This is the last link of a robot index finger, between the end joint and a removable tip cap. We build one.

All sizes are from the joint's axis, an M3 screw held in the fork below. The fork's slot is 7.8 mm wide, with its floor 4.7 mm below the axis. From 4.4 mm on the palm side of the axis that floor slopes at 45°, down the finger. The fork's cheeks reach 6.3 mm above the axis. The link folds 90° toward the palm and must stop there and when straight.

The cap sits 14.5 mm above the axis on an oval 15.0 mm wide and 14.6 mm deep, located by two 2 mm pins, 6 mm long, 4.5 mm each side of centre.

A closing line on the palm side and an opening line behind, both 0.8 mm thick, cross the joint and are tied off under the cap. The closing line pulls 40 N, or 73 N at stall. The fingertip load is 1.5 N, 26 mm above the axis. This joint should close last; the levers before it are 4.9 and 3.8 mm.

Only 1.5 × 26 = 39 N mm is needed here, so the drum can be small. Its 3 mm radius leaves 1.4 mm of wall round the 3.2 mm pivot bore and gives the line a 3.4 mm lever: 136 N mm, and still the smallest in the finger, so this joint closes last.

The tongue is 7.2 mm thick, 0.3 mm clear on each side, with the drum in a 3 mm groove that is closed at the back. Its square back corner is 0.3 mm clear of the fork's floor when straight, the play that printed faces need, so the link stops 0.3 / 7.5 = 0.04 rad, about 2°, past straight. A 45° mitre on the palm side meets the floor's slope at 90°. The shoulders start 6.6 mm up, just past the cheeks.

The closing line's hole opens in a 2.4 mm radius, so a stalled line presses with 73 / (2.4 × 0.8) = 38 MPa. The two line holes leave a 4 mm bar between them at the top, round which the lines are tied. It is PETG, printed on the cap face with the tongue up, then drilled.

The model, in FreeCAD:

```python
"""Index end segment. z runs up the finger from its knuckle, so this joint's axis lies at z = 65; the palm side faces -y."""

import math
import FreeCAD as App
import Part
from FreeCAD import Vector

GAP = 0.3  # clearance of printed faces
GLUE = 0.1  # bond line round dowels
LEAD_IN = 0.3  # chamfer at the mouths of bores
FAR = 30  # reach of a cut that runs out of the piece
LINE_D = 0.8  # tendon: smooth coated polyethylene braid, 90 kg fishing line, which stretches 0.3 % at the rated pull
FLARE_R, FLARE_L = 3 * LINE_D, 3.4  # radius and length of a bell mouth, wherever a line turns as it leaves a hole
TONGUE_BORE = 3.2
PASSAGE = 1.8  # room round the drum in a tongue
LINE_HOLE_D = 2
LINE_SHIFT = 0.6  # the opening hole lies so far outside a drum's radius, the closing hole so far inside, under a thick lip
THROAT = 2.3  # a bell mouth begins so far behind a groove's end
DOWEL_D, DOWEL_L = 2, 6  # two in each glued seam
SEAM_BEVEL = 0.3  # on each glue face, which lies on the printer's bed
DOWEL_SPREAD = 0.3  # of the width, each side
MITRE = 45  # of a fork's floor; the tongue's mitre makes up the rest of the bend, and the two meet as the stop
SKIN = [(-8, 17.2, 16.6), (0, 17.8, 17), (11, 18.2, 17.6), (23.5, 17.7, 17.4),
        (39, 16.9, 16.4), (52.5, 15.7, 15.4), (65, 15.3, 14.8), (80, 15, 14.6)]  # z, width, depth
AT, CHEEK, HUB, DRUM, TONGUE = 65, 6.3, 4.4, 3, 7.2  # hinge
SEAM, GROOVE, BEND = 79.5, 3, 90


def spot(x, y, side=0):
    """A point square to the pivot: x toward the back, y along the digit."""
    return Vector(side, x, AT + y)


def girth(z):
    """Width and depth of a digit at z."""
    a, b = next((a, b) for a, b in zip(SKIN, SKIN[1:]) if z <= b[0])
    t = (z - a[0]) / (b[0] - a[0])
    return a[1] + t * (b[1] - a[1]), a[2] + t * (b[2] - a[2])


def groove_length():
    """From a pivot back to where the groove in its tongue ends."""
    return max(HUB + GAP, DRUM + PASSAGE) - GAP


def hole_depth(side):
    """How far before (-1) or behind (1) a pivot the middle of a line's hole lies."""
    return DRUM + side * LINE_SHIFT


def mitre(front):
    """The point of a tongue's mitre that lies so far before the pivot."""
    return -front, front * math.tan(math.radians(BEND - MITRE)) - GAP / 2


def round_bore(d, length):
    """A bore along the pivot, with a lead-in at both mouths."""
    r, h = d / 2, length / 2
    bore = Part.makeCylinder(r, 2 * h + 2, spot(0, 0, -h - 1), Vector(1, 0, 0))
    mouths = [Part.makeCone(r + LEAD_IN + 1, r, LEAD_IN + 1, spot(0, 0, -way * (h + 1)), Vector(way, 0, 0))
              for way in (-1, 1)]
    return bore.multiFuse(mouths)


def bell_mouth(d, width):
    """The flared end of a line's hole, down from its throat at the origin; in a hinge it is only as wide as the groove."""
    middle = d / 2 + FLARE_R
    c = FLARE_R * math.sqrt(0.5)
    throat, rim = Vector(d / 2, 0, 0), Vector(middle, 0, -FLARE_R)
    flare = Part.Arc(throat, Vector(middle - c, 0, -c), rim).toShape()
    outline = Part.makePolygon([rim, Vector(middle, 0, -FLARE_L), Vector(0, 0, -FLARE_L), Vector(0, 0, 0), throat])
    bell = Part.Face(Part.Wire([flare] + outline.Edges)).revolve(Vector(0, 0, 0), Vector(0, 0, 1), 360)
    return bell.common(Part.makeBox(width, FAR, FAR, Vector(-width / 2, -FAR / 2, -FAR / 2)))


def skin():
    """The outside of a digit from its knuckle to the cap."""
    sections = [Part.Wire([Part.Ellipse(Vector(0, 0, z), width / 2, depth / 2).toShape()])
                for z, width, depth in SKIN]
    return Part.makeLoft(sections, True, False, False, 8)


def groove_cut():
    """The groove in a tongue: open on the palm side and at the tip, with a drum left standing round the pivot."""
    behind, length = DRUM + PASSAGE, groove_length()
    corners = [(behind, -FAR), (behind, length), (-FAR, length), (-FAR, -FAR), (behind, -FAR)]
    outline = Part.makePolygon([spot(x, y, -GROOVE / 2) for x, y in corners])
    groove = Part.Face(outline).extrude(Vector(GROOVE, 0, 0))
    return groove.cut(Part.makeCylinder(DRUM, GROOVE, spot(0, 0, -GROOVE / 2), Vector(1, 0, 0)))


def tongue_cuts():
    """Leaves a tongue with a round nose, a mitred palm side and a square back that stops on the fork's floor."""
    r = HUB
    c = r * math.sqrt(0.5)
    arc = Part.Arc(spot(0, -r, -FAR), spot(-c, -c, -FAR), spot(-r, 0, -FAR)).toShape()
    corners = [(-r, 0), mitre(r), mitre(FAR), (-FAR, -FAR), (FAR, -FAR), (FAR, -r), (0, -r)]
    outline = Part.makePolygon([spot(x, y, -FAR) for x, y in corners])
    nose = Part.Face(Part.Wire([arc] + outline.Edges)).extrude(Vector(2 * FAR, 0, 0))
    bottom = AT + CHEEK + GAP - FAR
    flanks = Part.makeBox(FAR, FAR, FAR, Vector(-FAR / 2, -FAR / 2, bottom))
    flanks = flanks.cut(Part.makeBox(TONGUE, FAR, FAR, Vector(-TONGUE / 2, -FAR / 2, bottom)))
    return [nose, flanks, groove_cut(), round_bore(TONGUE_BORE, TONGUE)]


def dowel_holes():
    holes = []
    r, depth = DOWEL_D / 2, DOWEL_L / 2 + GLUE
    for side in (-1, 1):
        x = side * round(DOWEL_SPREAD * girth(SEAM)[0], 1)
        hole = Part.makeCylinder(r + GLUE, 2 * depth, Vector(x, 0, SEAM - depth))
        lead_in = Part.makeCone(r, r + GLUE + LEAD_IN, LEAD_IN + GLUE, Vector(x, 0, SEAM - LEAD_IN - GLUE))
        holes.append(hole.fuse(lead_in))
    return holes


def half_segment():
    """One printed half of a segment, from a glued seam to a tongue."""
    height = SEAM - AT + CHEEK + 2
    half = skin().common(Part.makeBox(FAR, FAR, height, Vector(-FAR / 2, -FAR / 2, SEAM - height)))
    half = half.makeChamfer(SEAM_BEVEL, [e for e in half.Edges if abs(e.CenterOfMass.z - SEAM) < 0.01])
    for cut in tongue_cuts():
        half = half.cut(cut)
    for side, mouth in ((-1, groove_length() + THROAT), (1, DRUM + 0.2)):  # the opening line runs straight from drum to drum
        start = spot(side * hole_depth(side), mouth)
        half = half.cut(Part.makeCylinder(LINE_HOLE_D / 2, SEAM + 1 - start.z, start))
        if side < 0:
            half = half.cut(bell_mouth(LINE_HOLE_D, GROOVE).translated(start))
    for hole in dowel_holes():
        half = half.cut(hole)
    return half.removeSplitter()


result = half_segment()
Part.show(result)
```
